Two small diaphragm pumps, 165 g each, and a 25 g flow meter hang behind the sump of a drone's plastic tank, and one part must carry them. Take the sump's upright rear wall and the pumps' top faces as datums. The wall has two M4 threaded inserts, 68 mm apart and 11 mm below the top faces; their spacing varies, because the tank shrinks unevenly. The pumps' centres are 70 mm apart and 34 mm behind the wall. Each body is 54 mm wide and starts 9 mm from the wall, and its 42 mm motor stands up 26 mm. With their heads the pumps end 77 mm from the wall. The flow meter plugs in between them, from 51 mm behind the wall, and needs no fixing of its own. Each pump has two 3.2 mm holes at (22, 18) and (-22, 18) mm from its centre, the second figure toward the wall, in lugs 4 mm thick. The tank's floor is 30 mm above. Expect vibration and pesticide; 5,000 a year.

A shelf with the motors standing up through it holds both pumps at one level. It is 132 x 80 mm and only 3 mm thick, so a rim 5 mm high runs round it for stiffness. Two 43 mm holes clear the motors, and bosses rising to 10 mm take tapping screws from below. The pumps' top faces shut the motor holes from below, so with no other opening the rim would make a tray, and pesticide would stand 8 mm deep round the motors. A slot 5 mm wide, right through the shelf, therefore runs from one motor hole to the other on their centre line, and drains both into the gap between the pumps. All four pump screws lie between the slot and the wall, so the part of the shelf that carries the pumps stays whole.

Glass-filled nylon, PA6-GF30, is stiff enough at these walls, and moulding gives rim, bosses and back wall in one shot.

The back wall is 3.6 mm thick. With a button-head screw it fits in the 9 mm before the pumps. The units weigh 3.5 N at about 40 mm, or 0.14 N m. Pivoting on the wall's lower edge, 8 mm under the screws, that pulls about 9 N on each insert, before vibration. One rib stands in the 16 mm gap between the pumps and braces the corner.

One screw hole is round and places the bracket. The other is a slot, 4.5 x 7 mm, for the tank's scatter. A slide cores both.

CAD program (build123d, mm):

```python
"""Pump bracket. The origin lies on the sump's rear wall, level with the shelf's underside. The pumps hang under the shelf."""

import math
from build123d import *

M4_CLEAR = 4.5
PILOT_D = 2.3
COVE_R = 1.2  # inside corners of mouldings, half a wall
SUMP_Y = (-108, -6)
M4_SLOT_L = 7  # slots take up the scatter of the tank's shrinkage between its inserts
PUMP_X, PUMP_Y, SHELF_Z, SHELF_T = 35, -142, 122, 3
PUMP_CAN_D = 42
PUMP_SCREWS = [(22, 18), (-22, 18)]
BRACKET_SCREWS, BRACKET_BACK_T = [(34, 111), (-34, 111)], 3.6
SUB = Mode.SUBTRACT


def slope(degrees):
    return math.tan(math.radians(degrees))


def at(x=0, y=0, z=0):
    return Plane.XY.moved(Pos(x, y, z))


def both_sides(half):
    """A polygon from its right half."""
    return half + [(-x, y) for x, y in reversed(half)]


def outline(points, r=0, inset=0):
    """A polygon, moved inward by inset, with corners of radius r."""
    turning = sum(a[0] * b[1] - b[0] * a[1] for a, b in zip(points, [*points[1:], points[0]]))
    with BuildSketch() as sketch:
        Polygon(*(points if turning > 0 else points[::-1]), align=None)
        if inset:
            offset(amount=-inset, kind=Kind.INTERSECTION)
        if r:
            fillet(sketch.vertices(), r)
    return sketch.sketch


def oblong(w, h, r=0, centre=(0, 0)):
    x, y = centre
    return outline([(x - w / 2, y - h / 2), (x + w / 2, y - h / 2), (x + w / 2, y + h / 2), (x - w / 2, y + h / 2)], r)


def pad(sketch, z0, z1, draft=0, on=Plane.XY, mode=Mode.ADD):
    """Extrudes a sketch from z0 to z1, narrowing by the draft."""
    return extrude(on.offset(z0) * sketch, amount=z1 - z0, taper=draft, mode=mode)


def turned(profile, on=Plane.XY, mode=Mode.ADD):
    """Revolves (radius, height) points about the plane's z; a third number rounds that corner."""
    with BuildSketch() as section:
        add(outline([point[:2] for point in profile]))
        for r, z, *rounding in profile:
            if rounding:
                fillet(section.vertices().sort_by_distance((r, z, 0))[0], rounding[0])
    return revolve(on.location * (Plane.XZ * section.sketch), Axis(on.origin, on.z_dir), mode=mode)


def peg(d, z0, z1, draft=0, on=Plane.XY, mode=Mode.ADD):
    """A round boss or hole of diameter d at z0, narrowing by the draft toward z1."""
    return turned([(0, z0), (d / 2, z0), (d / 2 - abs(z1 - z0) * slope(draft), z1), (0, z1)], on, mode)


def level(edges, z):
    """The edges that lie at height z."""
    return edges.filter_by_position(Axis.Z, z - 0.01, z + 0.01)


def screw_slot(angle=0):
    with BuildSketch() as sketch:
        SlotOverall(M4_SLOT_L, M4_CLEAR, angle)
    return sketch.sketch


def bracket_screw_ways():
    """A hole places the pump bracket on the sump, and a slot keeps it level."""
    first, second = (Plane((x, 0, z - SHELF_Z), x_dir=(1, 0, 0), z_dir=(0, 1, 0)) for x, z in BRACKET_SCREWS)
    with BuildPart() as ways:
        peg(M4_CLEAR, -BRACKET_BACK_T, 1, -1, first)
        pad(screw_slot(), -BRACKET_BACK_T, 1, -1, second)
    return ways.part


half, reach, y = PUMP_X + 31, 80, PUMP_Y - SUMP_Y[0]
plan = both_sides([(half - 12, -reach), (half, 12 - reach), (half, 0)])
with BuildPart() as bracket:
    pad(outline(plan, 3), 0, SHELF_T + 5, 1)
    pad(outline(plan, 1.5, 2.6), SHELF_T + 5, SHELF_T, 1, mode=SUB)
    fillet(level(bracket.edges(), SHELF_T), COVE_R)
    pad(oblong(2 * half - 36, BRACKET_BACK_T, 0, (0, -BRACKET_BACK_T / 2)), 0, -19, 0.6)
    fillet(bracket.edges().sort_by_distance((0, -BRACKET_BACK_T, 0))[0], SHELF_T / 2)
    loft([oblong(2.6, 22, 0, (0, -12)), at(0, 0, -18) * oblong(2, 3, 0, (0, -2.6))])
    for side in (1, -1):
        peg(PUMP_CAN_D + 1, 0, SHELF_T, -1, at(side * PUMP_X, y), SUB)
        for dx, dy in PUMP_SCREWS:
            peg(7, SHELF_T, 10, 1, at(side * PUMP_X + dx, y + dy))
            peg(PILOT_D + 0.1, 10, 0, 0.7, at(side * PUMP_X + dx, y + dy), SUB)
    pad(oblong(2 * PUMP_X, 5, 0, (0, y)), 0, SHELF_T, -1, mode=SUB)  # drains the motor holes into the gap between the pumps
    add(bracket_screw_ways(), mode=SUB)

result = bracket.part
```
